Annual need: 1,000. The piece holds an 11 g motor up against the flat underside of a toy vehicle's floor. Datum: the motor's shaft line, the vehicle's middle and the floor's underside.

- The motor lies crosswise, from 1 left to 17.6 right. It is 12 high and 15.5 long fore and aft, with rounded flanks.
- A 1 mm foam pad, 7 long fore and aft and 11 wide, goes under the motor and must be squeezed to 0.7.
- Two M2 screws pass through the floor, 15.5 ahead and 11.5 behind, both 6.4 right.
- At the front screw a 0.8 mm plate already lies on the floor. Its 0.8 mm flap hangs against the motor's front flank.
- Behind the motor a turning gear comes through the floor, its near face 1 left of the middle.
- Nothing may hang lower than 13.8, because of the ground.
- The motor must be replaceable with a screwdriver.

I take the strap right round the motor and let the two screws draw it up, so undoing them frees the motor. It is 0.8 mm PVC strip, cut on a steel-rule die, bent warm and drilled 2.2 at both feet.

The inside depth is 12.7: the motor's 12 plus the squeezed pad's 0.7. That puts the underside at 13.5, within the ground limit. The front foot sits 0.8 lower than the rear one, to go under the plate. The front leg passes the plate's flap with 0.3 to spare, and the rear leg touches the motor's rear flank.

Under the motor the strip is 11 wide, from 1 left to 10 right, to carry the whole pad. At that width its rear foot would touch the gear's face. From the pad's rear edge back it is therefore 7.2 wide, centred on the screw, and stays 3.8 clear of the gear.

The lower bends have inside radii of 5 and 4 mm.

The model, in OpenSCAD:

```openscad
// Motor strap. Origin on top of the front foot's front edge, on the robot's middle.

$fn = 96;
eps = 0.01;

DUCT_W = 24;
WALL = 0.8;
LEG_Y = 8.5;
AXLE_X = 16.5;
SHAFT_Z = 4.3;
SCREW_HOLE = 2.2;
MODULE = 0.5;
PINION_TEETH = 9;
WHEEL_TEETH = 36;
SECOND_TEETH = 12;
AXLE_TEETH = 40;
PINION_SHIFT = 0.2;
FIRST_CENTRES = MODULE * ((PINION_TEETH + WHEEL_TEETH) / 2 + PINION_SHIFT);
SECOND_CENTRES = MODULE * ((SECOND_TEETH + AXLE_TEETH) / 2 + PINION_SHIFT);
COUNTER_X = AXLE_X + SECOND_CENTRES;
MOTOR_D = 15.5;
MOTOR_FLATS = 12;
MOTOR_Z = -MOTOR_FLATS / 2;
MOTOR_X = COUNTER_X + sqrt(pow(FIRST_CENTRES, 2) - pow(SHAFT_Z - MOTOR_Z, 2));
FOLD_R = WALL;
HOLDER_RIGHT = -10;
HOLDER_LEFT = 1;
SQUARE_NUT_W = 4;
HOLDER_Y = SQUARE_NUT_W / 2 + 0.1 - LEG_Y;  // the floor's right leg keeps both nuts from turning
FRONT_SCREW_X = MOTOR_X + 15.5;
REAR_SCREW_X = MOTOR_X - 11.5;
// foam tape holds the motor along its shaft, and its squeeze keeps the motor on the floor
MOTOR_TAPE_L = 7;
MOTOR_TAPE_SEAT = 0.7;
STRAP_FRONT = FRONT_SCREW_X + 3.5;
STRAP_LEG_X = MOTOR_X + MOTOR_D / 2 + WALL + 0.3;
STRAP_TOP_R = 3;
STRAP_BOTTOM_R = 5;
STRAP_REAR_R = 4;
STRAP_REAR_FOOT = 5.5;
STRAP_REAR_LEFT = 2 * HOLDER_Y - HOLDER_RIGHT;  // behind the motor the strap is narrower
STRAP_STEP_X = MOTOR_X - MOTOR_TAPE_L / 2;
STRAP_DEPTH = MOTOR_FLATS + MOTOR_TAPE_SEAT;
STRAP_RUN = [
    STRAP_FRONT - STRAP_LEG_X - STRAP_TOP_R - WALL, [90, STRAP_TOP_R],
    STRAP_DEPTH - 2 * WALL - STRAP_TOP_R - STRAP_BOTTOM_R, [-90, STRAP_BOTTOM_R],
    STRAP_LEG_X - STRAP_BOTTOM_R - (MOTOR_X - MOTOR_D / 2) - STRAP_REAR_R, [-90, STRAP_REAR_R],
    STRAP_DEPTH - STRAP_REAR_R - FOLD_R - WALL, [90, FOLD_R],
    STRAP_REAR_FOOT
];

function left(way) = [-sin(way), cos(way)];

function straight(point, way, length) = [[point + [cos(way), sin(way)] * length, way]];

function bend(point, way, angle, radius) =
    let (arm = angle > 0 ? radius + WALL : -radius, n = ceil($fn * abs(angle) / 360))
    [for (i = [1:n])
        let (turned = way + angle * i / n)
        [point + arm * (left(way) - left(turned)), turned]];

// Stations [point, heading] along a strip of straights and [angle, inside radius] bends; its thickness lies to the left.
function walk(stations, run, i = 0) =
    i == len(run) ? stations :
    let (last = stations[len(stations) - 1], step = run[i])
    walk(concat(stations, is_list(step)
        ? bend(last[0], last[1], step[0], step[1])
        : straight(last[0], last[1], step)), run, i + 1);

// The side view of such a strip.
module bent_strip(start, heading, run) {
    stations = walk([[start, heading]], run);
    near = [for (s = stations) s[0]];
    far = [for (i = [len(stations) - 1:-1:0]) stations[i][0] + left(stations[i][1]) * WALL];
    polygon(concat(near, far));
}

module screw_hole() {
    translate([0, 0, -WALL - eps])
        cylinder(d = SCREW_HOLE, h = WALL + 2 * eps);
}

module strap() {
    difference() {
        translate([0, HOLDER_LEFT, 0])
            rotate([90, 0, 0])
                linear_extrude(HOLDER_LEFT - HOLDER_RIGHT)
                    bent_strip([0, 0], 180, STRAP_RUN);
        translate([STRAP_STEP_X - STRAP_FRONT - 2 * MOTOR_D, STRAP_REAR_LEFT, -MOTOR_D])
            cube([2 * MOTOR_D, DUCT_W, 2 * MOTOR_D]);
        translate([FRONT_SCREW_X - STRAP_FRONT, HOLDER_Y, 0])
            screw_hole();
        translate([REAR_SCREW_X - STRAP_FRONT, HOLDER_Y, WALL])
            screw_hole();
    }
}

strap();
```
